- Job: carry one bottom corner of a freight container on a rail car, and locate it sideways and lengthwise.
- Above: an ISO 1161 corner casting with a 124.5 x 63.5 mm slot, long side along the car, in a floor 28.5 thick. Its underside is 40 mm above the beam.
- Below: a flat beam flange, 160 wide, with a 44 mm hole on the slot's centre. Under the full load it slopes by about 0.017 rad, down toward the end of the car.
- Through the middle: a 40 mm lock shank. Its 104 x 56 head rests on this part and must turn freely, 3 to 4 mm above the casting's floor.
- Loads: 78 kN down; up to 41 kN lengthwise if one corner takes the whole shock.
- Outdoors; 24 a year.

The seat is a block with a collar, milled in one piece from sawn S355, so the sideways load crosses no joint between them. The base is 140 x 176 and 40 high, which sets the casting's height. On the 160 flange it leaves 10 mm each side for the weld. On a level beam the casting would bear on about 15,000 mm2, at roughly 5 MPa. But the full 78 kN slopes the beam, and the casting then stands on its edge nearest the middle of the car. At the 325 MPa yield of S355 this thick, a strip 140 x 1.7 carries it, so the edge beds in by about 0.03 mm and holds.

The collar is 104 x 56 overall, like the lock's head, so with the head open the casting drops over both. It leaves 10 mm at each end of the slot and 3.7 at each side, for containers and frames that are slightly out of square. Its height is 32: on a level beam the head then turns 3.5 above the 28.5 floor. Under the full load the slope lifts the floor by 2.2 at the head's tip. The 1.3 left is less than the 3 asked for: the head still turns, but the seat must change. Its top must be milled to a crown of 500 radius along the car, highest at the bore, with the collar 32.5 above it and the lock's shank 0.5 longer. The casting then rocks close to the bore, and the slope lifts the floor by only 1.0 at the head's tip: the gap is 4.0 on a level beam and 3.0 under the full load. The crown carries the 78 kN on 76 mm of line beside the slot, at a contact pressure of about 270 MPa, which S355 stands. A 41 mm bore clears the shank, and the remaining 3,800 mm2 of collar takes 41 kN at 11 MPa of shear.

The part in build123d (millimetres):

```python
"""Lock seat. z = 0 is the casting's underside, 40 above the beam; y runs along the car."""

from build123d import *

BOX_Z = 940
BEAM_H = 200
BEAM_Z = 700
BEAM_TOP = BEAM_Z + BEAM_H
LOCK_D = 40
LOCK_COLLAR = 32
UNDER = (Align.CENTER, Align.CENTER, Align.MAX)
CUT = Mode.SUBTRACT


def drill(d, depth, places):
    """Holes in the open part, each from its place down along that place's z."""
    with Locations(*places):
        Cylinder(d / 2, depth, align=UNDER, mode=CUT)


SEAT_H, SEAT_SIZE, SEAT_COLLAR = BOX_Z - BEAM_TOP, (140, 176), (104, 56)

# The collar enters the 124.5 x 63.5 aperture of an ISO 1161 corner casting, with room for the pitch and skew that ISO 668 allows.
# The four seats are welded last, in one template, within 1.5 of their places.
with BuildPart() as seat:
    Box(*SEAT_SIZE, SEAT_H, align=UNDER)
    with BuildSketch():
        SlotOverall(*SEAT_COLLAR, rotation=90)
    extrude(amount=LOCK_COLLAR)
    drill(LOCK_D + 1, SEAT_H + LOCK_COLLAR, [(0, 0, LOCK_COLLAR)])

result = seat.part
```
